- Upright shaft of a robot vacuum's wheel turret: it carries torque from a spur gear down to a bevel gear.
- Positions in mm, upward from the shaft's lower end.
- 0 to 5.3: plastic bevel gear, pressed on against the floor of its blind bore.
- 5.3 to 8.8: running bore of 2.12 in the turret.
- 14.6 to 25.4: plastic spur gear, fitted from below; its top face must stop at 25.4 by itself.
- 26.5 to 30: running bore of 2.12 in the gearbox cover. The shaft needs 0.4 of end play under it.
- Rated at 22 mN m, 90 with the motor stalled; 92 rpm, in grease.
- 200,000 a year, at the lowest cost.

The two running bores set a diameter of 2 mm. At stall the shear stress is 16 × 90 / (π × 2³) = 57 MPa, which stainless steel 304 takes easily.

The spur gear has to slide past the lower end, which is knurled for the bevel gear. Its own seat is therefore thicker, 2.4 mm, and begins with a short cone. Above it a square collar, 3.8 mm across and 0.7 high, stops the gear at 25.4 and leaves 0.4 mm under the cover.

Turning would cut the whole length down from 4 mm bar. Cold heading starts from 2.4 mm wire, the seat's own size: closed dies extrude both ends down to 2 mm, which takes 31% off the section, and only the collar is upset, from 1.8 mm of wire. To upset the seat as well, from 2 mm wire, would gather 17 mm of it, over 8 diameters, and it would buckle. Heading takes seconds and wastes almost nothing, so it suits the cost aim. The seats are knurled afterwards. Both ends have 0.3 mm chamfers to enter the bores. The shaft is 30 mm long and ends level with the cover's top.

The model, in CadQuery:

```python
"""Turret shaft, with its lower end at z = 0. Heights named _Z are above the floor, 15.8 more than the brief's positions."""

import cadquery as cq

THIN = 1.5  # wall of the inner mouldings
SHAFT_D = 2
SEAT_D = 2.4
COLLAR_D = 3.8
COLLAR_H = 0.7
JOURNAL_Z = 30
TURRET_PLAY = 0.4
BOX_TOP_Z = 44.3
BOX_COVER_Z = BOX_TOP_Z + THIN
BEARING_Z = 42.3
TURRET_SHAFT_Z = 15.8


def turned(profile):
    """Revolves a profile of (radius, z) corners about an upright axis."""
    return cq.Workplane("XZ").polyline(profile).close().revolve(360, (0, 0), (0, 1))


TURRET_SEAT_Z = BEARING_Z - TURRET_PLAY - COLLAR_H
TURRET_SHAFT = TURRET_SHAFT_Z, [(SHAFT_D, JOURNAL_Z + 1), (SEAT_D, TURRET_SEAT_Z), (COLLAR_D, TURRET_SEAT_Z + COLLAR_H), (SHAFT_D, BOX_COVER_Z)]


def shaft_profile(start, steps):
    """Both ends are chamfered; a seat rises from the shaft by a cone, and a collar is square."""
    c, first, (last_d, end) = 0.3, steps[0][0] / 2, steps[-1]
    corners = [(0, start), (first - c, start), (first, start + c)]
    for (d, z), (next_d, _) in zip(steps, steps[1:]):
        cone = 0.2 * ({d, next_d} == {SHAFT_D, SEAT_D})
        corners += [(d / 2, z - cone), (next_d / 2, z + cone)]
    return [(r, round(z - start, 2)) for r, z in [*corners, (last_d / 2, end - c), (last_d / 2 - c, end), (0, end)]]


def steel_shaft(start, steps):
    return turned(shaft_profile(start, steps))


result = steel_shaft(*TURRET_SHAFT)
```
